- Holds the filling valve of a nitrogen gas spring. Heights are from its outer face, which lies 6.5 mm deep in an M6 x 1 port and can be reached only through it.
- The port: thread up to 8.1 mm, core 5.1 mm, then a 60° conical seat from 5 mm across at 9.6 mm, then a 4.5 mm bore up to 14.1 mm. Space beyond is free.
- O-ring to the port: 2.8 x 1 mm.
- Inside, a poppet closes outward with a 60° cone, 2 mm across at 13.63 mm when shut, and an O-ring behind it. Its stem is 1 mm thick with the tip at 3.2 mm, its head 3.1 mm and its tail 2.2 mm.
- The poppet lifts 0.8 mm against a spring 3 mm across, fitted from 15.48 to 18.98 mm. Both must be kept in for good.
- Gas up to 630 bar pushes the valve outward with 1.0 kN.
- Tightened to 1.2 N m; 20,000 a year.

Poppet and spring have to be locked in a 4.5 mm space, where no screw or clip fits. The body is therefore turned from C260 brass, which is soft enough to stake: three tabs, 1 mm wide, are pushed in from the rim. They seat the spring, stop the poppet's tail and leave gaps for the gas.

A 3 mm hexagon socket, 3 mm deep, is broached in the face. The 3.1 mm pilot hole goes on to 5 mm, as room for the chips.

The M6 thread is 6.6 mm long, followed by a relief and a 5 mm collar whose cone seats in the port. Past the cone the 4.46 mm nose has a groove 2.9 mm across, which gives the O-ring a 20% squeeze.

Inside, a 1.5 mm passage leaves 0.25 mm round the stem. It opens through a 60° seat, 3 mm wide, into a 3.5 mm chamber, where gas passes the poppet's head.

The part in OpenSCAD (millimetres):

```openscad
// Valve body.

$fn = 96;
eps = 0.01;

HSS_POINT = 118;
PORT_D = 6;  // ISO metric M6 x 1 for a mounting screw, filling nozzle or hose fitting
PORT_PITCH = 1;
PORT_FREE = 6.5;
VALVE_THREAD_L = 6.6;
VALVE_CHAMFER = 0.6;
PORT_THREAD_L = PORT_FREE + VALVE_THREAD_L + 1.5 * PORT_PITCH;
PORT_CORE_L = PORT_THREAD_L + 1.5 * PORT_PITCH;
VALVE_BORE_D = 4.5;
VALVE_CONE = 60;
RELIEF_D = 4.7;
RELIEF_W = 1.5;
COLLAR_D = 5;
NOSE_D = VALVE_BORE_D - 0.04;
COLLAR_TOP = PORT_CORE_L - PORT_FREE;
VALVE_GROOVE_D = 2.9;
VALVE_GROOVE_Z = 11.5;
VALVE_GROOVE_W = 1.5;
SOCKET_AF = 3;  // ISO 2936 hexagon key
SOCKET_L = 3;
PILOT_D = 3.1;
PILOT_L = 5;
PASSAGE_D = 1.5;
CHAMBER_D = 3.5;
CHAMBER_Z = 14.5;
POPPET_SEAT_D = 3;  // the O-ring seals on this cone; the poppet's lip stops on it and sets the squeeze
POPPET_CONE = 60;
POPPET_LIP_D = 2;  // keeps the O-ring in its groove
POPPET_LIP_L = 0.15;
POPPET_NECK_L = 0.9;
POPPET_HEAD_L = 0.8;
SPRING_L = 3.5;
TABS = 3;
TAB_W = 1;
TAB_T = 0.45;
TAB_REACH = 0.9;
TAB_NOTCH = 0.8;
CHAMBER_WALL = (NOSE_D - CHAMBER_D) / 2;

// Length of a drill's point or a countersink between two diameters.
function cone_length(d, angle, small_d = 0) = (d - small_d) / 2 / tan(angle / 2);

NOSE_Z = COLLAR_TOP + cone_length(COLLAR_D, VALVE_CONE, NOSE_D);
POPPET_Z = CHAMBER_Z - cone_length(POPPET_SEAT_D, POPPET_CONE, POPPET_LIP_D);
NECK_TOP = POPPET_LIP_L + POPPET_NECK_L;
SPRING_Z = NECK_TOP + POPPET_HEAD_L;
TAB_Z = POPPET_Z + SPRING_Z + SPRING_L;
VALVE_L = TAB_Z + TAB_T + TAB_NOTCH;

staked = true;

thread = PORT_D / 2;
relief = RELIEF_D / 2;
collar = COLLAR_D / 2;
nose = NOSE_D / 2;
collar_z = VALVE_THREAD_L + RELIEF_W;

module half_section() {
    difference() {
        polygon([
            [0, 0], [thread - VALVE_CHAMFER, 0], [thread, VALVE_CHAMFER],
            [thread, VALVE_THREAD_L], [relief, VALVE_THREAD_L], [relief, collar_z],
            [collar, collar_z], [collar, COLLAR_TOP], [nose, NOSE_Z], [nose, VALVE_L], [0, VALVE_L]
        ]);

        // O-ring groove
        translate([VALVE_GROOVE_D / 2, VALVE_GROOVE_Z])
            square([nose, VALVE_GROOVE_W]);

        // pilot hole of the socket, with the drill's point
        polygon([
            [0, -eps], [PILOT_D / 2, -eps], [PILOT_D / 2, PILOT_L],
            [0, PILOT_L + cone_length(PILOT_D, HSS_POINT)]
        ]);

        // chamber
        translate([-eps, CHAMBER_Z])
            square([CHAMBER_D / 2 + eps, VALVE_L - CHAMBER_Z + eps]);

        // poppet seat
        polygon([
            [0, CHAMBER_Z - cone_length(POPPET_SEAT_D, POPPET_CONE)],
            [POPPET_SEAT_D / 2, CHAMBER_Z], [POPPET_SEAT_D / 2, CHAMBER_Z + eps], [0, CHAMBER_Z + eps]
        ]);

        // passage
        translate([-eps, -eps])
            square([PASSAGE_D / 2 + eps, CHAMBER_Z + 2 * eps]);
    }
}

module socket() {
    translate([0, 0, -eps])
        cylinder(r = SOCKET_AF / 2 / cos(30), h = SOCKET_L + eps, $fn = 6);
}

module tabs() {
    for (i = [0 : TABS - 1])
        rotate([0, 0, i * 360 / TABS])
            translate([CHAMBER_D / 2 - TAB_REACH, -TAB_W / 2, TAB_Z])
                cube([TAB_REACH + CHAMBER_WALL / 2, TAB_W, TAB_T]);
}

module notches() {
    for (i = [0 : TABS - 1])
        rotate([0, 0, i * 360 / TABS])
            translate([nose / 2, -TAB_W / 2, TAB_Z + TAB_T])
                cube([nose, TAB_W, TAB_NOTCH + eps]);
}

difference() {
    union() {
        rotate_extrude() half_section();
        if (staked) tabs();  // the rim is pushed in at three places, seats the spring and keeps the poppet
    }
    socket();
    if (staked) notches();
}
```
